Above the rover's body lies a deck that students look through to see the wiring. It also steadies the drill tower's foot. Datum: body centre.

Five M3 posts hold it at radius 90, at 105, 165, 225, 285 and 345°. The tower is 92 mm across corners, centred at (71.0, 41.0) and turned 15°. Its screws go through the deck into two more M3 posts at (49.8, 70.0) and (92.2, 12.0), which take the drill's 70 N.

In the tower's own axes, three things pass the deck: a sample cup 52 × 55 with 12 mm corners, centred at x = −3; lead plugs up to 11 × 7 at x = −36, long side across; and a 14.4 boss at x = 32, 3 mm deep, which must not touch. Customers want spare M3 points on the free side. Three a year, indoors.

Being seen through decides the material: cast acrylic, 3 mm, laser-cut, which needs no tooling and leaves clean edges. The boss is 3 deep as well, so it ends flush with the underside.

The outline is a hexagon of 130 to its points with 12 mm corner rounds. It lies under the tower but for two of the tower's corners, which overhang by less than 5. Acrylic cracks at tight holes, so all M3 holes are 3.4.

The cup's opening has 0.7 of room all round, and the plugs get a 16 × 8 slot. A notch 15 wide runs from the cup's opening out to the boss and leaves 0.3 round it, so the feed's force can't reach the acrylic there. The two tower screws pass straight through to their posts. Ten spare holes on the side away from the tower take the customers' instruments.

CAD program (CadQuery, mm):

```python
"""Clear deck. x and y are from the body's centre; z = 0 is the deck's underside."""

import math
import cadquery as cq

M3_CLEAR = 3.4
POST_R = 90
POST_ANGLE = -15
DECK_R, DECK_T, DECK_CORNER = 130, 3, 12
DECK_SPARE_HOLES = [(-64, 60), (-56, 44), (-44, 64), (-36, 52), (-71, 20), (-71, -4), (-58, -44), (-34, -46), (-40, -62), (-52, -77)]
FEED_BOSS_WAY = 15
TOWER_AT_R, TOWER_AT_ANGLE, TOWER_TURN = 82, 30, 15
BASE_SCREWS = [(-13, 33.5), (13, -33.5)]                                   # into two posts, which keep the drill's thrust off the acrylic
FEED_X = 32
TOWER_CABLE_X = -36
TOWER_CABLE_SLOT = (16, 8)
CUP_L = 52
CUP_W = 55
CUP_R = 12
CUP_X = -3
CUP_ROOM = 0.7


def polar(r, angle):
    return (r * math.cos(math.radians(angle)), r * math.sin(math.radians(angle)))


TOWER_AT = polar(TOWER_AT_R, TOWER_AT_ANGLE)
DECK_POSTS = [polar(POST_R, POST_ANGLE + 60 * k) for k in range(2, 7)]


def tower_openings(tower):
    """The ways of the cup and of the leads through the tower's base and the deck."""
    cup = (
        tower.moveTo(CUP_X, 0)
        .rect(CUP_L + 2 * CUP_ROOM, CUP_W + 2 * CUP_ROOM)
        .extrude(DECK_T)
        .edges("|Z")
        .fillet(CUP_R + CUP_ROOM)
    )
    leads = tower.moveTo(TOWER_CABLE_X, 0).slot2D(*TOWER_CABLE_SLOT, angle=90).extrude(DECK_T)
    return cup.union(leads)


deck = (
    cq.Workplane("XY")
    .polyline([polar(DECK_R, 30 + 60 * k) for k in range(6)])
    .close()
    .extrude(DECK_T)
    .edges("|Z")
    .fillet(DECK_CORNER)
)
holes = cq.Workplane("XY").pushPoints(DECK_POSTS + DECK_SPARE_HOLES).circle(M3_CLEAR / 2).extrude(DECK_T)
deck = deck.cut(holes)

tower = cq.Workplane(cq.Plane(origin=(*TOWER_AT, 0), xDir=(*polar(1, TOWER_TURN), 0), normal=(0, 0, 1)))
deck = deck.cut(tower.pushPoints(BASE_SCREWS).circle(M3_CLEAR / 2).extrude(DECK_T))
deck = deck.cut(tower_openings(tower))
feed_way = tower.moveTo(FEED_X / 2, 0).slot2D(FEED_X + FEED_BOSS_WAY, FEED_BOSS_WAY).extrude(DECK_T)      # clears the boss of the feed's bearing
deck = deck.cut(feed_way)

result = deck
```
